An acetal swivel has to turn freely in front of a control box, and this part carries it. Datum is the box's front face. The panel behind it is 7.5 mm thick in all, a steel sheet backed by an aluminium plate, with an 8.3 mm hole. Its back can be reached with a spanner.

The swivel has a plain 8 mm bore, 13 mm deep, whose mouth lies 51.5 mm in front of the datum. It rocks through about 93 degrees every two seconds. A sliding rod, which passes through it 73.5 mm from the datum, keeps it from coming off. If that rod sticks as the machine starts, it pushes sideways with 137 N. The swivel must run without oil in seed dust and splashes.

Everything hangs out from a thin panel, so I want a wide shoulder against it. The body is 14 mm bar, 51 mm long, which leaves the swivel 0.5 mm of end play. Stainless steel stays smooth against dry acetal and does not rust.

The pin is turned to 7.94 mm, 0.06 under the bore. At 12 mm long it does not touch the bore's bottom. With the rod jammed, the pin's root sees 137 x 22.5 / 49 mm³ = 63 MPa.

At the other end is an M8 thread, 17 mm long, enough for the 7.5 mm panel and a 6.8 mm nut. It is relieved to 6.2 mm behind the shoulder, so the shoulder seats flat. The jammed rod tips the stud with 137 x 73.5 = 10,070 N mm. Over the shoulder's 7 mm radius that takes about 1,440 N of clamping force, which an M8 nut exceeds easily. A plain round body gives a spanner no hold and can turn with the nut, so this one has two flats, 12 mm across and 8 mm long, that start 5 mm in front of the shoulder.

CAD program (CadQuery, mm):

```python
"""Swivel stud."""

import cadquery as cq

LEAD_IN = 0.5
BED_W = 290
LEDGE_W = 50
EDGE_W = 25
POST_Y = BED_W / 2 + LEDGE_W + EDGE_W / 2
BLOCK_W = 30
ARM_T = 10
ARM_YS = (-145, 162)  # the machine's two swing arms, measured from its middle; the second one sets where the sliding rod runs
END_PLAY = 0.5
BUSH_FLANGE_T = 1
GUIDE_T = 10
GUIDE_Y = ARM_YS[1] + (ARM_T + GUIDE_T) / 2 + BUSH_FLANGE_T + END_PLAY
RELIEF_W = 2
SWIVEL_TAIL = 22
SWIVEL_BORE = 8
SWIVEL_PLAY = 0.06
STUD_D = 14
STUD_PIN_L, STUD_THREAD, STUD_THREAD_L, STUD_RELIEF_D = 12, 8, 17, 6.2
STUD_FLATS, STUD_FLATS_L, STUD_FLATS_Z = 12, 8, 5  # for a spanner that holds the stud while its nut is tightened
SPACER_L = 23
PAD_T = 1.5
BOX_Y = POST_Y + BLOCK_W / 2 + SPACER_L + PAD_T
STUD_L = BOX_Y - GUIDE_Y - SWIVEL_TAIL - END_PLAY


def turned(*steps):
    """A body about Z through steps of (diameter, z)."""
    points = [(0, steps[0][1]), *((d / 2, z) for d, z in steps), (0, steps[-1][1])]
    return cq.Workplane("XZ").polyline(points).close().revolve(360, (0, 0, 0), (0, 1, 0))


stud = (
    cq.Workplane("XY")
    .circle(STUD_D / 2)
    .extrude(STUD_L)
    .faces(">Z")
    .edges()
    .chamfer(LEAD_IN)
    .faces(">Z")
    .workplane()
    .circle((SWIVEL_BORE - SWIVEL_PLAY) / 2)
    .extrude(STUD_PIN_L)
    .faces(">Z")
    .edges()
    .chamfer(LEAD_IN)
)
stud = stud.union(
    turned(
        (STUD_RELIEF_D, -STUD_THREAD_L),
        (STUD_THREAD, (STUD_THREAD - STUD_RELIEF_D) / 2 - STUD_THREAD_L),
        (STUD_THREAD, -RELIEF_W),
        (STUD_RELIEF_D, -RELIEF_W),
        (STUD_RELIEF_D, 0),
    )
)
flats = (
    cq.Workplane("XY", origin=(0, 0, STUD_FLATS_Z))
    .pushPoints([(s * (STUD_FLATS + STUD_D) / 2, 0) for s in (-1, 1)])
    .rect(STUD_D, STUD_D)
    .extrude(STUD_FLATS_L)
)

result = stud.cut(flats)
```
